Nine M10 screws on a 76 mm circle hold a robot's lower arm to its elbow reducer, through an 18 mm web of ductile iron. We need one piece under all nine heads, which are 16 mm across. It must also close the 50 H7 hole in the middle of the web, because the reducer's grease stands behind it. The hole's mouth has a step 53.2 mm wide and 2.7 deep for a 2 mm O-ring. Grease goes in here through an M10 × 1 port, closed by a plug 8 mm long. The piece sits in a round recess of 106 mm, open to the outside. The joint carries up to 1,029 N m. Dusty air; 300 a year.

Three jobs fall on one axis: spreading the screws' pressure, closing the hole and admitting grease. A round plate with a spigot does all three, turned from a sawn disc of C45.

- The plate is 96 mm across. The heads reach out to 46 mm radius, which leaves 2 mm of rim, and the recess keeps 5 mm clear all round.
- It is 10 mm thick, with nine 11 mm holes.
- The spigot is 49.96 mm, so it slides into the 50 H7 hole by hand. The plate's flat underside closes the O-ring's step.
- The spigot is 10 mm long and stays 8 mm short of the web's far side, clear of the reducer.
- The M10 × 1 port runs through plate and spigot, 20 mm in all, so the 8 mm plug has full thread.

The model, in FreeCAD:

```python
"""Elbow plate."""

from math import cos, radians, sin

import FreeCAD as App
import Part
from FreeCAD import Vector

LEAD_IN = 0.5
SLIP = 0.04  # comes off a spigot that is pushed in by hand
CLEARANCE = {3: 3.4, 4: 4.5, 5: 5.5, 6: 6.6, 8: 9, 10: 11, 12: 13.5, 16: 18}
PLUG = dict(d=10)  # DIN 906 grease plug
ELBOW_UNIT = dict(out_pcd=76, out_m=10, out_count=9)
ARM = dict(hole=50)
HUB_PLATE = dict(thick=10, spigot=10, rim=10)


def polar(radius, angle):
    return radius * cos(radians(angle)), radius * sin(radians(angle))


def circle_of(pcd, count):
    """Evenly spaced spots; they straddle the x axis."""
    start = 180 / count
    return [polar(pcd / 2, start + 360 * k / count) for k in range(count)]


def plate_d(unit):
    return unit["out_pcd"] + 2 * HUB_PLATE["rim"]


def hub_plate(unit):
    """The plate under a hub's screws; its spigot closes the reducer's grease room."""
    thick, depth = HUB_PLATE["thick"], HUB_PLATE["spigot"]

    spigot = Part.makeCylinder((ARM["hole"] - SLIP) / 2, depth, Vector(0, 0, -depth))
    free_edge = [e for e in spigot.Edges if e.CenterOfMass.z < -depth + 0.01]
    spigot = spigot.makeChamfer(LEAD_IN, free_edge)

    plate = Part.makeCylinder(plate_d(unit) / 2, thick)
    rims = [e for e in plate.Edges if isinstance(e.Curve, Part.Circle)]
    plate = plate.makeChamfer(LEAD_IN, rims)

    screws = [Part.makeCylinder(CLEARANCE[unit["out_m"]] / 2, thick, Vector(x, y, 0))
              for x, y in circle_of(unit["out_pcd"], unit["out_count"])]
    port = Part.makeCylinder(PLUG["d"] / 2, thick + depth, Vector(0, 0, -depth))

    return plate.fuse(spigot).removeSplitter().cut(screws + [port])


result = hub_plate(ELBOW_UNIT)
Part.show(result)
```
